Open lower hull of a 1.1 t unmanned six-wheeler that fords 0.4 m. A steel frame inside carries the loads. Datum: ground under the centre; x left, y aft, z up; mm.

- Tyres 634x280 at x±760, y0/±750, z317, rising 110.
- Frame floor z327.5: M10 in 16 sleeves, x±330, y−600/−46/600, each ±48.
- Damper towers below, top z927, 6 mm packers between: M10 in 16 sleeves at x±567.5, y±375, each ±48.
- Pivot grommets ø116: y−481/−269/481, z445.
- Lid seal: rim z1120, 1,490x2,490, wall 4–8.
- Latches z1052: ends x0/±456; sides y±215/±645/±1,075; rivets ±17.
- Side brackets y±375, z664: M8 in 13 sleeves at ±24, −32/+12.
- Bow guard, M8 in 13 sleeves, down the slope from z805: x0 at 30/60/262/292; x±368 at 78/108/310/340.
- Stern z940: M22 x−560/−200/0, M32 x200; isolator's M5 ±24.
- Vents ø116, M4 ±52.5: stern x±370, z900; left flank y−860/0, z965.
- Tow grommets ø40: x±140, z390. Drains M22: y±780.
- 40 K swings; 25 yearly.

Twenty-five hulls a year pay for one single-sided tool, so the tub is vacuum-formed from HDPE, which takes knocks and doesn't rust. It is drawn over a raised tool: the inside, where the frame stands, is then the accurate face, and the belly, which scrapes, stays thickest. The wall averages 7.5 mm.

Up to z 824 the tub is 1,030 wide at most, 105 mm inside the tyres. Above, it widens into sponsons, which clear a raised tyre by 824 − (317 + 110 + 317) = 80 mm. Four scallops lift their underside to z 933 for the damper towers.

The sides lean 3° to leave the tool, and the ends 22° up to z 1022 and 3° above. Outside radii of 45 to 80 mm keep the sheet from thinning at corners.

The floor holes are 30 mm round 16 mm sleeves. The furthest screw is 727 mm from the middle, needs 727·0.00015·40 = 4.4 mm of slide and has 7. The tower holes hold the tub in place crosswise, and are slots 16.5 wide and 22 long, fore and aft. Their furthest screws, 423 mm fore and aft of the middle, need 423·0.00015·40 = 2.5 mm of slide. Round holes of 16.5 would give 0.25, and heat and cold would force them oval; the slots give (22 − 16)/2 = 3 mm. Crosswise, the open tub's sides bend with the growth.

CAD program (CadQuery, mm):

```python
"""Tub."""

import math
import cadquery as cq


def sin(degrees):
    return math.sin(math.radians(degrees))


def cos(degrees):
    return math.cos(math.radians(degrees))


def tan(degrees):
    return math.tan(math.radians(degrees))


SIDES = (1, -1)
CLEAR = {3: 3.4, 4: 4.5, 5: 5.5, 6: 6.6, 8: 9, 10: 11, 12: 12.5, 16: 16.5}
SLEEVE = {8: 13, 10: 16}  # steel sleeves take the screws' load through HDPE and hollow sections
SLEEVE_HOLE = {d: outside + 0.5 for d, outside in SLEEVE.items()}
SLIP_HOLE = 30
TOWER_SLOT = 22  # fore and aft, as the tub slides 2.5 along the towers' outer sleeves over 40 K
WALL = 7.5
SAW_RUNOUT = 0.05  # a hole saw of the full size cuts the large holes
BELLY = 320
SPONSON = 824
SCALLOP = 933
KNUCKLE = 1022
RIM = 1120
HULL_X, HULL_Y, TUB_X = 740, 1240, 515
BOW, DRAFT = 22, 3  # the stern slopes like the bow
SCALLOP_Y, SCALLOP_HALF, SCALLOP_FLANK = 385, 190, 25
STEM_R, SPONSON_R, BILGE_R, LOBE_R, SCALLOP_R, KNUCKLE_R, COVE_R = 55, 55, 55, 65, 50, 80, 45
STERN_Z = 940
STERN_FITTINGS = {"Release handle": (22, -560), "Isolator": (22, -200), "Bilge outlet": (22, 0), "Charge socket": (32, 200)}  # thread, place
ISOLATOR_SCREWS = [(u, v) for u in (-24, 24) for v in (-24, 24)]
TOW_Z = 390
TOW_HOLE = 40
FAN_X = 370
FAN_Z = 900
FAN_BORE = 116
INLET_Y, INLET_Z = (-860, 0), 965  # fresh air comes in at the left flank, and passes packs and shelf
FAN_SCREWS = [(u, v) for u in (-52.5, 52.5) for v in (-52.5, 52.5)]  # 120 mm fan, 105 square
DRAINS = [(0, -780), (0, 780)]
LID_X = 762
LID_Y = 1262
END_TEETH = 7
END_PITCH = 228
SIDE_TEETH = 11
SIDE_PITCH = 215
LATCH_Z = 1052
LATCH_RIVET = 17
GUARD_TOP = 805
GUARD_PITCH = 185
GUARD_POST_X = 368
TAB_LONG = 78
TAB_SHORT = 30
TAB_PITCH = 30
TYRE_R = 317
WHEELBASE = 750
ARM = 298
ARM_ANGLE = 25.5
REACH, PIVOT_Z = ARM * cos(ARM_ANGLE), TYRE_R + ARM * sin(ARM_ANGLE)
AXLES = {"front": (-WHEELBASE, -1), "middle": (0, 1), "rear": (WHEELBASE, 1)}  # the front arms lead, the others trail
PIVOT_Y = {name: y - way * REACH for name, (y, way) in AXLES.items()}
GROMMET_D = 116
SHOCK_X = 567.5
TOWER_Y = 375
BRACKET_Z = 664
BRACKET_SCREWS = [(u, v) for u in (-24, 24) for v in (-32, 12)]
MOTOR_Y, BED_REACH = (PIVOT_Y["middle"] + PIVOT_Y["rear"]) / 2, 152
PAD_SCREW = 48
CROSS_Y, MOTOR_TUBE_Y = (-600, -TOWER_Y, -165, TOWER_Y, 600), (MOTOR_Y - BED_REACH, MOTOR_Y + BED_REACH)  # each pivot lies between two cross tubes
FLOOR_PADS = [(s * 330, y) for s in SIDES for y in (CROSS_Y[0], MOTOR_TUBE_Y[0], CROSS_Y[-1])]  # under the tubes that stand on the floor
SPINE_X = 140
UP = (0, 0, 1)


def both_ways(half):
    return [*half, *[(-u, v) for u, v in half[::-1]]]


def spaced(count, pitch):
    return [(k - (count - 1) / 2) * pitch for k in range(count)]


def into(place, spots, d, depth=WALL + 2):
    """Cutters for holes square into a wall; place stands on its outer face, z outward."""
    return cq.Workplane(place).workplane(offset=1).pushPoints(spots).circle(d / 2).extrude(-(depth + 1)).solids().vals()


def rounded(points, corners, radii):
    """A polygon with the given corners, and their mirror images, rounded."""
    sketch = cq.Sketch().polygon([*points, points[0]])
    for (u, v), r in zip(corners, radii):
        for x in (u, -u):
            sketch = sketch.vertices(cq.NearestToPointSelector((x, v, 0))).fillet(r).reset()
    return sketch


def facing(origin, outward):
    """On a wall: z outward, y up the wall."""
    return cq.Plane(origin, cq.Vector(*UP).cross(cq.Vector(*outward)), outward)


def on_bow(x, z, end=-1):
    return facing((x, end * (HULL_Y - (KNUCKLE - z) * tan(BOW)), z), (0, end * cos(BOW), -sin(BOW)))


def on_tub_side(side, y, z):
    return facing((side * (TUB_X - (SPONSON - z) * tan(DRAFT)), y, z), (side * cos(DRAFT), 0, -sin(DRAFT)))


def on_flank(side, y, z):
    return facing((side * (HULL_X - (KNUCKLE - z) * tan(DRAFT)), y, z), (side * cos(DRAFT), 0, -sin(DRAFT)))


def round_the_rim(half_x, half_y, z, lean, every):
    """At every tooth of the lid, or at every second one."""
    ends = [facing((x, s * half_y, z), (0, s * cos(lean), sin(lean))) for s in SIDES for x in spaced(END_TEETH, END_PITCH)[every - 1::every]]
    return ends + [facing((s * half_x, y, z), (s * cos(lean), 0, sin(lean))) for s in SIDES for y in spaced(SIDE_TEETH, SIDE_PITCH)[::every]]


LATCHES = round_the_rim(*(v + (LATCH_Z - KNUCKLE) * tan(DRAFT) for v in (HULL_X, HULL_Y)), LATCH_Z, -DRAFT, 2)
BRACKETS = [on_tub_side(s, e * TOWER_Y, BRACKET_Z) for s in SIDES for e in (-1, 1)]
TOWERS = [(s * SHOCK_X, e * TOWER_Y) for s in SIDES for e in (-1, 1)]
FANS = [on_bow(s * FAN_X, FAN_Z, 1) for s in SIDES]
INLETS = [on_flank(1, y, INLET_Z) for y in INLET_Y]
STERN = {name: on_bow(x, STERN_Z, 1) for name, (_, x) in STERN_FITTINGS.items()}
TOW_EYES = [on_bow(s * SPINE_X, TOW_Z, 1) for s in SIDES]
GUARD = on_bow(0, GUARD_TOP)
# place on the bow, way the tab runs, run to its first screw
GUARD_TABS = [(x, -2 * GUARD_PITCH * low, 1 if low else -1, TAB_LONG if (x == 0) == low else TAB_SHORT) for low in (False, True) for x in spaced(3, GUARD_POST_X)]


def pad_screws(pads):
    return [(x, y + v) for x, y in pads for v in (-PAD_SCREW, PAD_SCREW)]


def tub_body(top, skin=0):
    """The tub filled solid up to top; with a skin, the room inside it."""
    def wall(half, level, lean):
        return lambda z: half - skin / cos(lean) - (level - z) * tan(lean)

    def lengthwise(z0, z1, x0, x1):
        def chosen(e):
            p = e.positionAt(0.5)
            return z0 < p.z < z1 and x0 < abs(p.x) < x1 and abs(p.y) < LID_Y and abs(e.tangentAt(0.5).x) < 0.2
        return chosen

    side, flank, bow, band = wall(TUB_X, SPONSON, DRAFT), wall(HULL_X, KNUCKLE, DRAFT), wall(HULL_Y, KNUCKLE, BOW), wall(HULL_Y, KNUCKLE, DRAFT)
    belly, sponson, ceiling, knuckle = BELLY + skin, SPONSON + skin, SCALLOP + skin, KNUCKLE + skin * sin((BOW + DRAFT) / 2) / cos((BOW - DRAFT) / 2)
    half = SCALLOP_HALF + skin * tan(45 - SCALLOP_FLANK / 2)
    mouth, long, head = half + (SCALLOP - SPONSON) * tan(SCALLOP_FLANK), LID_Y + 50, top + 2 * STEM_R
    across = cq.Workplane("YZ", origin=(-LID_X, 0, 0))
    along = cq.Workplane("XZ", origin=(0, long, 0))

    scallop = [(SCALLOP_Y - mouth, sponson), (SCALLOP_Y - half, ceiling), (SCALLOP_Y + half, ceiling), (SCALLOP_Y + mouth, sponson)]
    underside = rounded(
        both_ways([*scallop, (long, sponson), (long, head)]),
        scallop,
        (LOBE_R - skin, SCALLOP_R + skin, SCALLOP_R + skin, LOBE_R - skin),
    )
    flanks = along.polyline(both_ways([(flank(z), z) for z in (SPONSON - 10, head + 10)])).close().extrude(2 * long)
    body = (
        across.placeSketch(underside).extrude(2 * LID_X)
        .intersect(flanks)
        .edges().filter(lengthwise(belly, top, TUB_X, LID_X)).fillet(SPONSON_R - skin)
    )

    section = rounded(both_ways([(side(z), z) for z in (belly, top)]), [(side(belly), belly)], [BILGE_R - skin])
    body = (
        body.union(along.placeSketch(section).extrude(2 * long))
        .edges().filter(lengthwise(sponson - 1, ceiling + 1, side(sponson) - 1, side(ceiling) + 1)).fillet(COVE_R + skin)
    )

    profile = rounded(
        both_ways([(bow(z), z) for z in (BELLY - 10, knuckle)] + [(band(top), top)]),
        [(bow(knuckle), knuckle)],
        [KNUCKLE_R - skin],
    )
    return (
        body.intersect(across.placeSketch(profile).extrude(2 * LID_X))
        .edges("|X and <Z").fillet(STEM_R - skin)
    )


def tub_holes():
    holes = []
    for s in SIDES:
        for y in PIVOT_Y.values():
            holes += into(on_tub_side(s, y, PIVOT_Z), [(0, 0)], GROMMET_D - SAW_RUNOUT)
    for p in LATCHES:
        holes += into(p, [(-LATCH_RIVET, 0), (LATCH_RIVET, 0)], 4.1)
    for p in BRACKETS:
        holes += into(p, BRACKET_SCREWS, SLEEVE_HOLE[8])
    holes += into(GUARD, [(x, y + way * (run + v)) for x, y, way, run in GUARD_TABS for v in (0, TAB_PITCH)], SLEEVE_HOLE[8])
    for p in FANS + INLETS:
        holes += into(p, [(0, 0)], FAN_BORE - SAW_RUNOUT) + into(p, FAN_SCREWS, CLEAR[4])
    for name, (d, _) in STERN_FITTINGS.items():
        holes += into(STERN[name], [(0, 0)], d + 0.5)
    holes += into(STERN["Isolator"], ISOLATOR_SCREWS, CLEAR[5])
    for p in TOW_EYES:
        holes += into(p, [(0, 0)], TOW_HOLE)
    for spots, d in ((pad_screws(FLOOR_PADS), SLIP_HOLE), (DRAINS, 22.5)):
        holes += cq.Workplane("XY", origin=(0, 0, BELLY - 1)).pushPoints(spots).circle(d / 2).extrude(WALL + 3).solids().vals()
    return cq.Compound.makeCompound(holes)


tower_slots = (
    cq.Workplane("XY", origin=(0, 0, SCALLOP - WALL - 2))
    .pushPoints(pad_screws(TOWERS))
    .slot2D(TOWER_SLOT, SLEEVE_HOLE[10], 90)
    .extrude(2 * (WALL + 2))
)

result = (
    tub_body(RIM)
    .cut(tub_body(RIM + 5, WALL))
    .cut(tub_holes())
    .cut(tower_slots)
)
```
